Please design the rear half of a robotic hand's palm housing, for indoor use; 3,000 a year. Datum is the wrist face's centre: x to the little finger, y out of the palm, z to the fingertips.

It meets the palm half at y = 0 and surrounds a 35 mm spigot ending at z = 6. Four 12 mm wide knuckles leave through the top, axes at (-24.2, 2.5, 98), (-6.9, 0.5, 102.3), (10.3, 1, 98.3) and (27.3, 2.5, 92.5), fanned -3, 0, 3 and 5°. They reach 15 mm behind their axes. On the thumb's side of each, a sensor in its rim stands out to 7.1 mm from the knuckle's middle, from 5 mm behind the axis forward. Contents reach y = -16.

Three posts end at y = -10.7, with 2 mm self-tapping tips 4 mm long, at x, z = (0, 15.3), (-2.2, 54.5) and (31.5, 48.8). A lamp window, 9.8 by 3.2 mm with a 13.6 by 6.4 mm flange, sits at x = 0, z = 34.7. Motors inside shed 5 W each for a second or two. Stay within 85 mm width and y = -25.

The cover keeps hands off the drives and is given no load to carry, so a thin moulding is enough. PC-ABS is tough and holds its shape at 1.5 mm wall. The shallow crease across the back thins it to about 0.9 mm, and the bore for the spigot thins the lower lip to about 1 mm.

Everything is arranged to draw along y. The sides lean in from the seam, and the knuckle openings run out to the seam, so the finished cover also lifts straight back past the knuckles. They leave about 0.3 mm beside each one at the closest place.

Three bosses rise from the back wall to the posts at y = -10.7. They are 4 mm across at the tip and bored 1.7 mm, for the self-tapping ends to cut their own thread. Two tabs at z = 66 reach 1.8 mm past the seam and locate the palm half's side walls.

A flat seat inside takes the window's flange. For the heat there are 122 slots of 2 by 0.8 mm, about 180 mm² in all; each is too narrow for a fingertip. The top edge is rounded to 2 mm.

The part in CadQuery (millimetres):

```python
"""Back cover."""

import math
import cadquery as cq

FINGERS = {"index": (-24.2, 2.5, 98, -3), "middle": (-6.9, 0.5, 102.3, 0), "ring": (10.3, 1, 98.3, 3), "little": (27.3, 2.5, 92.5, 5)}  # base axis x, y, z, fan
KNUCKLE_W = 12
SPIGOT_D = 35
DISC_H = 6
WEB_Y = 7.3
COVER_SCREWS = ((0, 15.3), (-2.2, 54.5), (31.5, 48.8))
COVER_TAB_Z = 66
COVER_POST_L = 18
COVER_BOSS_D = 4
COVER_BOSS_BORE = 1.7
WALL = 1.5
SEAM = 0.15
TOP_ROUND = 2
DRAFT = 1
COVER_ROWS = [(3, -18.8, 18.8, -18.8, 18.8, 2), (5, -19.9, 19.9, -19.9, 19.9, 2), (8.5, -20.1, 20.1, -20.1, 20, 2), (12, -22.8, 22.8, -20.3, 20, 2.1),
              (18, -27.8, 27.4, -20.8, 20, 2.5),
              (27, -31.8, 31.4, -21.5, 21, 3), (39, -34.2, 34.4, -21.9, 22.2, 3.5), (54, -35.4, 37, -21.6, 21.6, 3.9), (66, -35.3, 37.8, -20.8, 20.4, 4.2),
              (78, -34.9, 37.6, -20, 18.8, 4.4),
              (90, -33.8, 36.6, -19, 17.6, 4.6), (104, -32, 35, -17.8, 16, 4.6)]
ARCH = [(-40, 90.8), (-27, 96.7), (-10, 99.5), (9, 97.7), (27.5, 91.4), (36, 85), (42, 77.5)]  # x, z of the covers' top edge
RIM_DIP = (31.5, 82, 6.4)  # from x, z at the seam, its fall from the back
CREASE = [(-30, 58.2, 0.1), (-21, 58.8, 0.5), (-9, 58.8, 0.6), (1.5, 57.2, 0.6), (11, 53.2, 0.5), (19, 47.6, 0.35), (27, 38.5, 0.1)]  # x, z, depth
VENT, VENT_ROWS = (2, 0.8), [((5, 10),), ((2, 13),), ((1, 16),), ((0, 17),), ((0, 19),), ((0, 20),), ((1, 2), (15, 21)), ((18, 22),), ((20, 23),), ((22, 24),),
                             ((23, 25),), ((24, 26),), ((25, 26),)]
VENT_CORNER, VENT_ACROSS, VENT_DOWN, VENT_GROWTH = (-28.6, 76.2), (2.22, -0.19), (-0.1, -2.42), 0.0035
LIGHT_Z = 34.7
LIGHT = (10, 3.4)
LIGHT_SEAT = -19.6


def cross_section(z, x0, x1, back, n, mid, slope):
    """The outline at height z: x0 to x1 wide at y = mid, reaching to back, as full as n. The sides lean in from mid by slope."""
    x, half, high = (x0 + x1) / 2, (x1 - x0) / 2, back - mid
    lean = min(slope * abs(high), 0.6 * half)
    turns = [k * math.pi / 400 for k in range(401)]
    rise = [abs(math.sin(t)) ** (2 / n) if 0 < k < 400 else 0 for k, t in enumerate(turns)]
    fine = [cq.Vector(x + (half - lean * r) * math.copysign(abs(math.cos(t)) ** (2 / n), math.cos(t)), mid + high * r, z) for t, r in zip(turns, rise)]
    run = [0]
    for a, b in zip(fine, fine[1:]):
        run.append(run[-1] + (b - a).Length)
    points = [fine[0]]
    for k in range(1, 12):
        s = run[-1] * k / 12
        i = max(j for j, r in enumerate(run) if r <= s)
        points.append(fine[i] + (fine[i + 1] - fine[i]) * ((s - run[i]) / (run[i + 1] - run[i])))
    points.append(fine[-1])
    ways = [cq.Vector(-lean, way * high, 0).normalized() * (run[-1] / 12) for way in (1, -1)]
    curve = cq.Edge.makeSpline(points, ways, parameters=list(range(13)), scale=False)
    return cq.Wire.assembleEdges([curve, cq.Edge.makeLine(cq.Vector(x0, mid, z), cq.Vector(x1, mid, z))])


def even(rows, count):
    """Rows at even steps, on curves that pass through the given ones and never overshoot them."""
    steps = [math.hypot(b[0] - a[0], max(abs(v - u) for u, v in zip(a[1:5], b[1:5]))) for a, b in zip(rows, rows[1:])]
    rates = [[(v - u) / h for u, v in zip(a, b)] for a, b, h in zip(rows, rows[1:], steps)]
    slopes = [rates[0], *([2 * p * q / (p + q) if p * q > 0 else 0 for p, q in zip(a, b)] for a, b in zip(rates, rates[1:])), rates[-1]]
    out = []
    for i in range(count):
        s, k = i * sum(steps) / (count - 1), 0
        while k < len(steps) - 1 and s > steps[k]:
            s, k = s - steps[k], k + 1
        t, h = s / steps[k], steps[k]
        out.append([(1 + 2 * t) * (1 - t) ** 2 * a + t * (1 - t) ** 2 * h * p + t * t * (3 - 2 * t) * b + t * t * (t - 1) * h * q
                    for a, b, p, q in zip(rows[k], rows[k + 1], slopes[k], slopes[k + 1])])
    return out


def around(rows):
    """The neighbours of each row."""
    return [(rows[max(k - 1, 0)], rows[min(k + 1, len(rows) - 1)]) for k in range(len(rows))]


def cover_body(wall=0.0):
    """The smooth, drafted half behind the seam. With wall: the room inside, open at the ends and the seam."""
    rows, mid = COVER_ROWS, -SEAM
    if wall:
        rows = [[r[0], *(r[i] + wall * math.hypot(1, (b[i] - a[i]) / (b[0] - a[0])) * (1 if i % 2 else -1) for i in range(1, 5)), r[5]]
                for r, (a, b) in zip(rows, around(rows))]
        rows[0][0] -= 1
        rows[-1][0] += 1
        mid += 1
    rows = even(rows, 44)
    steep = [min(math.hypot(1, max(abs(b[1] - a[1]), abs(b[2] - a[2])) / (b[0] - a[0])), 4) for a, b in around(rows)]
    sections = [cross_section(z, x0, x1, back, n, mid, math.tan(math.radians(1.5)) * s) for (z, x0, x1, back, _, n), s in zip(rows, steep)]
    return cq.Workplane(cq.Solid.makeLoft(sections))


def above_arch(drop):
    """All that lies above the cover's top edge, which falls from the seam by DRAFT toward the back."""
    fall = math.tan(math.radians(DRAFT))
    line = [cq.Vector(x, -30, z - drop - 30 * fall) for x, z in ARCH]
    up = cq.Vector(0, 0, 70)
    rim = [line[-1], line[-1] + up, line[0] + up, line[0]]
    outline = cq.Wire.assembleEdges([cq.Edge.makeSpline(line), *(cq.Edge.makeLine(a, b) for a, b in zip(rim, rim[1:]))])
    return cq.Workplane(cq.Solid.extrudeLinear(outline, [], cq.Vector(0, 60, 60 * fall)))


def is_top_edge(edge):
    """Whether an edge runs along the arch, on the outside."""
    bounds = edge.BoundingBox()
    return bounds.zmin > 70 and bounds.xlen > 40 and bounds.ylen > 8 and edge.Center().y < -8


def crossings(body, start, end):
    """The ends of the part of a line that lies in the body."""
    return cq.Edge.makeLine(cq.Vector(*start), cq.Vector(*end)).intersect(body.val()).Vertices()


def knuckle_notches():
    """The openings for the knuckles in the cover's top wall, and the dip of the rim beside the little finger."""
    half = KNUCKLE_W / 2 + 0.4
    back = [(-half - 1.1, 3), (-half - 1, -5.3), (-half, -6.3), (-half + 0.15, -12), (-4.6, -15.5), (4.6, -15.5), (half - 0.15, -12), (half + 0.15, 3)]
    notch = (
        cq.Workplane("XY", origin=(0, 0, -15))
        .polyline(back).close().extrude(25)
        .edges("|Z").filter(lambda e: abs(e.Center().y + 12) < 0.1).fillet(1)
        .edges("|Z and <Y").fillet(2.5)
    )
    start, level, fall = RIM_DIP
    dip = (
        cq.Workplane("YZ", origin=(start, 0, 0))
        .polyline([(-14, level + fall), (0, level), (1, level), (1, 100), (-14, 99.7)]).close()
        .extrude(12)
    )
    return [dip, *(notch.rotate((0, 0, 0), (0, 1, 0), fan).translate((x, y, z)) for x, y, z, fan in FINGERS.values())]


def vent_places():
    """x, z and direction of each slot: a weave whose mesh widens toward the little finger."""
    for row, spans in enumerate(VENT_ROWS):
        for col in (c for first, last in spans for c in range(first, last + 1)):
            along = col * (1 + VENT_GROWTH * (col - row))
            yield (*(o + a * along + d * row for o, a, d in zip(VENT_CORNER, VENT_ACROSS, VENT_DOWN)), (row + col) % 2 == 0)


def make_back_cover():
    whole = cover_body()
    outer = whole.cut(above_arch(0)).edges().filter(is_top_edge).fillet(TOP_ROUND)
    room = cover_body(WALL).cut(above_arch(WALL + 0.2))
    beyond = cq.Workplane("XY").box(100, 30, 80, centered=False).translate((-50, -31, 8)).cut(cover_body(WALL / 2))

    def skin(x, z):
        return min(v.Y for v in crossings(whole, (x, -40, z), (x, 10, z)))

    cover = outer.cut(room)
    for notch in knuckle_notches():
        cover = cover.cut(notch)
    cover = cover.cut(cq.Workplane("XY").circle((SPIGOT_D + 0.2) / 2).extrude(DISC_H + 1))

    # bosses, tabs that locate the palm cover, and the light's seat
    for x, z in COVER_SCREWS:
        y = WEB_Y - COVER_POST_L
        pin = cq.Solid.makeCone(COVER_BOSS_D / 2, COVER_BOSS_D / 2 + 12 * math.tan(math.radians(0.5)), 12, cq.Vector(x, y, z), cq.Vector(0, -1, 0))
        bore = cq.Workplane("XZ", origin=(x, y, z)).circle(COVER_BOSS_BORE / 2).extrude(y - skin(x, z) - WALL - 0.4)
        cover = cover.union(cq.Workplane(pin).cut(beyond).solids(">Y").cut(bore))

    widening = 2 * 23 * math.tan(math.radians(0.6))
    slab = (
        cq.Workplane("XZ", origin=(0, 2, COVER_TAB_Z))
        .rect(90, 1.1)
        .workplane(offset=23)
        .rect(90 + widening, 1.1 + widening)
        .loft(ruled=True)
    )
    for side in (-1, 1):
        wall = max(abs(v.X) for v in crossings(room, (0, -0.5, COVER_TAB_Z), (side * 60, -0.5, COVER_TAB_Z)))
        profile = [(side * (wall + dx), y) for dx, y in ((0.5, -20), (0.5, -0.6), (-0.1, -0.6), (-0.3, 1.8), (-1.1, 1.8), (-1.5, -20))]
        rib = cq.Workplane("XY", origin=(0, 0, COVER_TAB_Z - 2)).polyline(profile).close().extrude(4).intersect(slab)
        cover = cover.union(rib.cut(beyond).solids(">Y"))

    seat_y = skin(0, LIGHT_Z) + 0.8
    seat_h = LIGHT_SEAT - seat_y
    narrowing = seat_h * math.tan(math.radians(5))
    seat_base = cq.Sketch().rect(15, 8).vertices().fillet(2)
    seat_top = cq.Sketch().rect(15 - 2 * narrowing, 8 - 2 * narrowing).vertices().fillet(2 - narrowing)
    seat = (
        cq.Workplane("XZ", origin=(0, seat_y, LIGHT_Z))
        .placeSketch(seat_base, seat_top.moved(cq.Location(cq.Vector(0, 0, -seat_h))))
        .loft(ruled=True)
    )
    cover = cover.union(seat)

    hollows = []
    for x, z, depth in CREASE:
        line = [cq.Vector(x, skin(x, z + up) + sink, z + up) for up, sink in ((-1.2, -0.25), (2.4, depth), (16, -0.25))]
        hollows.append(cq.Wire.makePolygon([*line, cq.Vector(x, -26, z + 16), cq.Vector(x, -26, z - 1.2)], close=True))
    scoop = cq.Workplane(cq.Solid.makeLoft(hollows))

    places = list(vent_places())
    holes = (
        cq.Workplane("XZ", origin=(0, -8, 0))
        .pushPoints([(x, z) for x, z, upright in places if upright]).slot2D(*VENT, 87)
        .pushPoints([(x, z) for x, z, upright in places if not upright]).slot2D(*VENT, -3)
        .pushPoints([(0, LIGHT_Z)]).slot2D(*LIGHT)
        .extrude(20)
    )
    return cover.cut(scoop).cut(holes)


result = make_back_cover()
```
